- Closes the channel in which a robot's swing stop slides, and holds the gauge that finds the swing axis' zero.
- Datum: the swing axis and the top face of the base's tower.
- Tower top: from x = −336 inwards to a radius of 250 mm, y ±168, narrowing to ±135 beyond x = −306.
- Channel in it: 40.4 mm wide on radius 282, reaching 26° to each side of −x, plus its round ends.
- A ring of 488 mm diameter turns beside the tower.
- Gauge: M8 cartridge with an 8 mm thread and a 6 mm pin guide. It points at the axis from 138° (0° is +x), 7.5 mm above the tower, and seats 41 mm outside the ring.
- Fittings on the turning column pass 32 mm above the tower.
- The cover comes off to renew the stop; zero must not shift when it goes back.
- 1,500 a year.

One flat plate does both jobs. It is laser-cut from S235, and an ear runs out past the tower at 138° to carry the gauge. Its inner edge follows a radius of 249 mm, 5 mm clear of the turning ring.

The gauge screws into the plate's edge, and this sets the thickness: at 15 mm, 3.5 mm of steel remain above and below the M8 thread. The hole runs on through the ear so that the pin can reach the ring.

Six M10 screws stand outside the channel. Their holes have 1 mm of play and would let zero wander, so two 10 mm dowels, 160 mm apart, place the cover. Their holes are reamed through cover and base together. That is cheap and close, but a cover then belongs to its base and cannot be swapped. Both faces have a 1 mm chamfer, as the plate is handled at each service.

The model, in FreeCAD:

```python
"""Stop cover."""

import FreeCAD as App
import Part
from FreeCAD import Vector
from math import acos, atan2, cos, hypot, pi, sin

RIM_BREAK = 1  # the chamfer along a cast or laser-cut outline, which wanders; milled outlines are broken by the lead-in
CLEAR = {10: 11}
ALONG = App.Rotation(Vector(0, 1, 0), 90)


def paired(points):
    return [(x, side * y) for x, y in points for side in (1, -1)]


def drilled(at, along, d, depth):
    """A hole that starts at a point and runs along a direction."""
    return Part.makeCylinder(d / 2, depth + 1, at - along, along)


def belt(circles):
    """The outline that wraps circles (x, y, r) counter-clockwise; a negative r is a hollow curve."""
    spans = list(zip(circles, circles[1:] + circles[:1]))
    normals = [atan2(b[1] - a[1], b[0] - a[0]) - acos((a[2] - b[2]) / hypot(b[0] - a[0], b[1] - a[1])) for a, b in spans]
    edges = []
    for k, (a, b) in enumerate(spans):
        start, end = normals[k - 1], normals[k]
        turn = (end - start) % (2 * pi) - (2 * pi if a[2] < 0 else 0)
        points = [Vector(c[0] + c[2] * cos(t), c[1] + c[2] * sin(t), 0) for c, t in ((a, start), (a, start + turn / 2), (a, end), (b, end))]
        edges += [Part.Arc(*points[:3]).toShape(), Part.LineSegment(*points[2:]).toShape()]
    return Part.Face(Part.Wire(edges))


FLANGE_D = 488
GAUGE_REACH = 41
GAUGE_THREAD_L = 8
GAUGE_THREAD_D, GAUGE_CORE_D = 8, 6.8
GAUGE_ANGLE, GAUGE_Z = 138, 317.5
TOWER_H = 310
TRACK = App.Placement(Vector(0, 0, -TOWER_H), App.Rotation(Vector(0, 0, 1), GAUGE_ANGLE)) * App.Placement(Vector(FLANGE_D / 2, 0, GAUGE_Z), ALONG)  # on the reducer's case

TOWER_SCREWS = paired([(-320, 45), (-312, 112), (-274, 154)])
TOWER_DOWELS = paired([(-316, 80)])
DOWEL_D = 10
COVER_EAR = [(*tuple(TRACK.multVec(Vector(0, y, GAUGE_REACH - back)))[:2], r) for y, back, r in ((-10, 23, 12), (-10, 12, 12), (14, -8, -8))]
TOWER_COVER = [*COVER_EAR, (-280, 156, 12), (-325, 122, 12), (-325, -122, 12), (-280, -156, 12), (-210, -156, 12), (0, 0, -249)]
TOWER_COVER_T = 15

part = belt(TOWER_COVER).extrude(Vector(0, 0, TOWER_COVER_T))
rims = [e for e in part.Edges if abs(e.CenterOfMass.z - TOWER_COVER_T / 2) > 1]
part = part.makeChamfer(RIM_BREAK, rims)

up = Vector(0, 0, 1)
mouth = TRACK.multVec(Vector(0, 0, GAUGE_REACH))
inward = TRACK.Rotation.multVec(Vector(0, 0, -1))
bores = [drilled(Vector(x, y, 0), up, CLEAR[10], TOWER_COVER_T + 2) for x, y in TOWER_SCREWS]
bores += [drilled(Vector(x, y, 0), up, DOWEL_D, TOWER_COVER_T + 2) for x, y in TOWER_DOWELS]
bores.append(drilled(mouth, inward, GAUGE_THREAD_D, GAUGE_THREAD_L + 3).fuse(drilled(mouth, inward, GAUGE_CORE_D, 37)))
for bore in bores:
    part = part.cut(bore)

result = part
Part.show(result)
```
